A gripper's body has two guide slots that open to the outside. Each needs a closure that keeps grease in and dust out, and holds the drive pieces in place. Distances are from the piston's axis (z, outward) and the front cover's seat (x).

- Slot: 7 mm wide, from x 0 to a round end centred on x 15. The outer face of the body is at z 20.
- A groove of the same outline, 9 mm wide, lies at z 17.5 to 18.8. Slot and groove are open at x 0 until the front cover closes them.
- A sliding shoe below has its top at z 17.5 and must not climb out.
- A 4 mm pin through the shoe moves from x 5.5 to 13. It may be 35.5 mm long and floats between both closures, so each must leave it free to z 17.75.
- No load beyond light rubbing by the pin and shoe.
- Removable without tools once the cover is off.
- 3,000 a year.

With only light rubbing and 3,000 pieces a year, a small mould pays, and acetal slides well on steel and bronze.

The plug is a tongue 6.8 mm wide with a flange 8.7 mm wide and 1 mm thick. It slides into the groove from the front, and the cover traps it, so it needs no screw or glue. The flange has 0.15 mm of play a side.

The shoe and the pin ask for different heights. The underside therefore lies at z 17.65 to hold the shoe, with a track 4.6 mm wide and 0.3 mm deep for the pin's end. Even with the plug resting on the groove's floor, the track's roof is at 17.8, clear of the longest pin.

The mould parts under the flange, with 0.5° of draft, and a rib on the core forms the track. The gate is on the front end, where the cover hides it. There is only 0.1 mm of room there, so its vestige must be trimmed flush.

The model, in FreeCAD:

```python
"""Slot plug. Closes a guide slot; its underside, on z = 0, keeps a shoe in place, and the track in it the drive pin."""

import math

import FreeCAD as App
import Part
from FreeCAD import Vector

BODY_W = 40  # square
SLOT_W, SLOT_END_X = 7, 15  # centre of the round end
TEE_W = 9
TEE_Z = 17.5
SLOT_PLUG_PLAY, SLOT_PLUG_R, DRAFT = 0.1, 0.3, 0.5  # play a side
FLANGE_PLAY, FLANGE_H = 0.15, 1
PIN_TRACK_W, PIN_TRACK_DEPTH, PIN_TRACK_R = 4.6, 0.3, 0.25  # room for the drive pin's end: ISO 8734 allows it 0.5 over its length
FLANGE_W = TEE_W - 2 * FLANGE_PLAY
SLOT_PLUG_Z = TEE_Z + FLANGE_PLAY
SLOT_PLUG_H = BODY_W / 2 - SLOT_PLUG_Z


def tongue(width, start=0, z=0):
    """Outline of a guide slot: square at the cover, round at its end."""
    a = Vector(SLOT_END_X, width / 2, z)
    b = Vector(start, width / 2, z)
    c = Vector(start, -width / 2, z)
    d = Vector(SLOT_END_X, -width / 2, z)
    tip = Vector(SLOT_END_X + width / 2, 0, z)
    return Part.Wire([
        Part.LineSegment(a, b).toShape(),
        Part.LineSegment(b, c).toShape(),
        Part.LineSegment(c, d).toShape(),
        Part.Arc(d, tip, a).toShape(),
    ])


def drafted_tongue(width, start, height):
    """Solid tongue that narrows upward by the draft on every side."""
    inset = height * math.tan(math.radians(DRAFT))
    top = tongue(width - 2 * inset, start + inset, height)
    return Part.makeLoft([tongue(width, start), top], True, True)


def pin_track():
    """The hollow in a slot plug's underside; it is open toward the cover."""
    track = drafted_tongue(PIN_TRACK_W, 0, PIN_TRACK_DEPTH)
    # top edges, except the one at the cover
    edges = [e for e in track.Edges
             if all(abs(v.Z - PIN_TRACK_DEPTH) < 1e-4 for v in e.Vertexes)
             and e.CenterOfMass.x > 1]
    return track.makeFillet(PIN_TRACK_R, edges)


play = SLOT_PLUG_PLAY
flange = drafted_tongue(FLANGE_W, play, FLANGE_H)
plug = flange.fuse(drafted_tongue(SLOT_W - 2 * play, play, SLOT_PLUG_H)).removeSplitter()
# inner corner between the flange and the tongue
corner = [e for e in plug.Edges
          if all(abs(v.Z - FLANGE_H) < 1e-4 and abs(v.Y) < SLOT_W / 2 for v in e.Vertexes)]
plug = plug.makeFillet(SLOT_PLUG_R, corner)

result = plug.cut(pin_track())
Part.show(result)
```
